Grid inside a suction head that keeps the sack's paper from being drawn up into the air outlet.

- The head's inner wall has two 190 mm straights and two half circles of 97.7 mm radius. Datum: its middle.
- Ten posts with M6 screws carry the grid, at x, y in mm: ±78, 0; ±52, ±78; ±156, ±52.
- If paper covers it, the full suction of 22 kPa presses on it.
- The air leaves by a 50 mm hose; the grid should have at least five times that area open.
- Paper and powder rub on it, and it must wipe clean. It comes off for cleaning.
- 150 a year.

Powder and paper would soon rub a coat off, so the grid is bare 304 stainless, laser-cut from 1.9 mm sheet. It needs no bending.

The outline keeps 2 mm from the head's wall all round, so the grid drops out once its screws are off. The holes are 18 mm on a 26 mm square pitch, which leaves 8 mm webs and is small enough to hold paper back. There are 73 of them: 18,600 mm² open, over nine times the hose's 1,960 mm². Holes near the edge are left out, so that a rim at least 5 mm wide runs round.

All ten posts lie on the same 26 mm grid. Each takes the place of one hole, with a 6.6 mm screw hole in solid sheet.

Fully covered, the grid carries 65,200 mm² × 0.022 MPa = 1.4 kN, or 143 N a post on average. I estimate 94 MPa in the webs, to be tested.

The part in build123d (millimetres):

```python
"""Mesh."""

import math
from build123d import *

T2 = 2.28
CLEAR = {4: 4.5, 5: 5.5, 6: 6.6, 8: 9, 10: 11, 12: 13, 16: 18, 20: 21}
HEAD_R = 100
HEAD_STRAIGHT = 190
MESH_T = 1.9
MESH_PITCH = 26
MESH_POSTS = [(u * i * MESH_PITCH, v * j * MESH_PITCH) for i, j in ((3, 0), (2, 3), (6, 2)) for u in (1, -1) for v in (1, -1)[:1 + (j > 0)]]  # eight at the rim: 94 MPa at 220 mbar
DOWN = (Align.CENTER, Align.CENTER, Align.MAX)


def sin(degrees):
    return math.sin(math.radians(degrees))


def cos(degrees):
    return math.cos(math.radians(degrees))


def hull(*circles):
    """The outline drawn taut round circles (x, y, radius), given anticlockwise; a radius of 0 is a corner."""
    turns = [math.degrees(math.atan2(b[1] - a[1], b[0] - a[0]) - math.acos((a[2] - b[2]) / math.dist(a[:2], b[:2])))
             for a, b in zip(circles, circles[1:] + circles[:1])]
    rim = lambda c, turn: (c[0] + c[2] * cos(turn), c[1] + c[2] * sin(turn))
    edges = []
    for k, circle in enumerate(circles):
        sweep = (turns[k] - turns[k - 1]) % 360
        if circle[2]:
            edges.append(Edge.make_three_point_arc(*(rim(circle, turns[k - 1] + sweep * f) for f in (0, 0.5, 1))))
        edges.append(Edge.make_line(rim(circle, turns[k]), rim(circles[(k + 1) % len(circles)], turns[k])))
    return Face(Wire(edges))


def holes(d, places, depth=None):
    """Plain holes: right through, or down from each place."""
    with Locations(*places):
        if depth:
            Cylinder(d / 2, depth, align=DOWN, mode=Mode.SUBTRACT)
        else:
            Hole(d / 2)


r = HEAD_R - T2 - 2
grid = [(MESH_PITCH * i, MESH_PITCH * j) for i in range(-7, 8) for j in range(-3, 4)]
with BuildPart() as mesh:
    extrude(hull((-HEAD_STRAIGHT / 2, 0, r), (HEAD_STRAIGHT / 2, 0, r)), MESH_T)
    holes(18, [(x, y) for x, y in grid if math.hypot(max(abs(x) - HEAD_STRAIGHT / 2, 0), y) < r - 14 and (x, y) not in MESH_POSTS])
    holes(CLEAR[6], MESH_POSTS)

result = mesh.part
```
